Design the head of a water-cooled two-stroke cylinder for an unmanned helicopter. Datum: the bore's axis on the head's joint face; +y points up in the aircraft, 0° is +x.

- Bore 64 mm. At top dead centre the piston's crown is 1 mm below the datum; the exhaust port closes 28 mm earlier.
- Trapped compression: 6.5 to 7.
- Four M6 bolts on a 75 mm square.
- Water at up to 105 °C and 1.2 bar enters through the gasket at radius 41.7 mm, between 310° and 330° on one cylinder, 210° and 230° on the other. It must cool the chamber and leave upward through an M14 x 1 hose nipple.
- The cylinder's jacket vents its air through a 3 mm gasket hole at (0, 41.7).
- Central spark plug M10 x 1, thread 9.5 mm long.
- Decompression valve M10 x 1, thread 7 mm long, open to the chamber.
- 80 a year.

Compression sets the chamber. A recess 42 mm across and 9 mm deep holds 12.5 cm³, the 1 mm gap over the piston adds 3.2, and the room under valve and plug 0.4. With 90 cm³ trapped, the ratio is (90 + 16.1) / 16.1 = 6.6.

Water enters a channel 20 mm deep, whose 120° span reaches either cylinder's inlet. Two 7 mm ways lead from it past both sides of the plug to the outlet. They run 2.5 mm above the chamber's roof, where the heat is. Both are drilled through the outlet's own thread, so they leave no holes to plug. A 3 mm bleed joins the jacket's highest point to the outlet.

The plug sits in a 22 mm recess, with 10 mm of metal for its thread. The valve stands 19 mm below the plug, and its 3 mm passage opens just inside the chamber.

The head is 25 mm thick and milled from 6061-T6. A jig guides the slanted drill.

The model, in CadQuery:

```python
"""Cylinder head. Water enters its channel, passes over the chamber on both sides of the plug, and leaves toward +Y.
Z counts from the crank's axis: the joint face lies at z = 139."""

import math
import cadquery as cq

SIDES = (1, -1)
CLEAR = {3: 3.4, 4: 4.5, 5: 5.5, 6: 6.6, 8: 9, 10: 11}
FINE_PITCH = 1
BARREL_D = 99
DECK = 138.5
JACKET_R = 41.7
JACKET_W = 10.4
NIPPLE_D = 14
HEAD_BOLT, HEAD_GASKET, HEAD_TOP, HEAD_CHAMBER, PLUG_SEAT, RELEASE_VALVE_Y = 37.5, 0.5, 164, (42, 148), 158, -19
OUTLET_PAD, OUTLET_X, HEAD_WAY, HEAD_CHANNEL = 52, 154, (7, 47, 22), (210, 120)  # ways over the chamber: diameter, where they cross, angle
FORE = (0, -1, 0)
UP = (0, 0, 1)
DOWN = (0, 0, -1)
HEAD_FACE = DECK + HEAD_GASKET


def polar(r, angle):
    return r * math.cos(math.radians(angle)), r * math.sin(math.radians(angle))


def drilled(point, way, d, depth):
    """A hole from this point."""
    return cq.Workplane(cq.Plane(point, normal=way)).circle(d / 2).extrude(depth)


def tapped(point, way, d, depth, pitch):
    """Blind thread: the major diameter, and the tap drill three pitches deeper."""
    core, end = (d - pitch) / 2, depth + 3 * pitch
    section = [(0, 0), (d / 2, 0), (d / 2, depth), (core, depth), (core, end), (0, end + core * math.tan(math.radians(20)))]
    tool = cq.Workplane("XZ").polyline(section).close().revolve(360, (0, 0, 0), (0, 1, 0))
    return cq.Workplane(obj=tool.val().moved(cq.Plane(point, normal=way).location))


def water_way(start, span, height):
    """A slot on the jacket's circle: first angle, span."""
    inner, outer = JACKET_R - JACKET_W / 2, JACKET_R + JACKET_W / 2
    middle, end = start + span / 2, start + span
    return (
        cq.Workplane("XY", origin=(0, 0, HEAD_FACE))
        .moveTo(*polar(outer, start))
        .threePointArc(polar(outer, middle), polar(outer, end))
        .tangentArcPoint(polar(inner, end), relative=False)
        .threePointArc(polar(inner, middle), polar(inner, start))
        .tangentArcPoint(polar(outer, start), relative=False)
        .close()
        .extrude(height)
    )


def head_blank():
    height = HEAD_TOP - HEAD_FACE
    plane = cq.Workplane("XY", origin=(0, 0, HEAD_FACE))
    blank = plane.circle(BARREL_D / 2).extrude(height)
    for angle in (45, -45):
        lug = cq.Workplane("XY", origin=(0, 0, HEAD_FACE)).slot2D(math.hypot(2 * HEAD_BOLT, 2 * HEAD_BOLT) + 14, 14, angle)
        blank = blank.union(lug.extrude(height))
    pad = (
        cq.Workplane("XY", origin=(0, 0, HEAD_FACE))
        .polyline([(-27, 0), (27, 0), (27, OUTLET_PAD - 11), (11, OUTLET_PAD), (-11, OUTLET_PAD), (-27, OUTLET_PAD - 11)])
        .close()
        .extrude(height)
    )
    blank = (
        blank.union(pad)
        .faces("<Z")
        .wires()
        .toPending()
        .offset2D(8.3)
        .offset2D(-8.3)
        .extrude(height, combine=False)
    )
    bolts = (
        cq.Workplane("XY", origin=(0, 0, HEAD_FACE))
        .rarray(2 * HEAD_BOLT, 2 * HEAD_BOLT, 2, 2)
        .circle(CLEAR[6] / 2)
        .extrude(height)
    )
    return blank.cut(bolts)


def head_ways():
    """Start, direction, diameter and length of the two water ways that are drilled through the outlet."""
    d, y, angle = HEAD_WAY
    along, aside = polar(y, angle)
    return [((0, y, OUTLET_X), (*polar(1, s * angle - 90), 0), d, round(along + math.sqrt(JACKET_R**2 - aside**2))) for s in SIDES]


head = (
    head_blank()
    .cut(water_way(*HEAD_CHANNEL, HEAD_TOP - HEAD_FACE - 5))
    .cut(drilled((0, 0, HEAD_FACE), UP, HEAD_CHAMBER[0], HEAD_CHAMBER[1] - HEAD_FACE))
    .cut(drilled((0, 0, HEAD_TOP), DOWN, 22, HEAD_TOP - PLUG_SEAT))
    .cut(drilled((0, 0, HEAD_TOP), DOWN, 10, HEAD_TOP - HEAD_CHAMBER[1]))  # spark plug M10 x 1
    .cut(tapped((0, RELEASE_VALVE_Y, HEAD_TOP), DOWN, 10, 8.5, FINE_PITCH))  # decompression valve M10 x 1
)
for y in (RELEASE_VALVE_Y, JACKET_R):  # its passage, and the jacket's air bleed
    head = head.cut(drilled((0, y, HEAD_FACE), UP, 3, OUTLET_X - HEAD_FACE))
head = head.cut(tapped((0, OUTLET_PAD, OUTLET_X), FORE, NIPPLE_D, 9.5, FINE_PITCH))  # hose nipple M14 x 1
for way in head_ways():
    head = head.cut(drilled(*way))

result = head
```
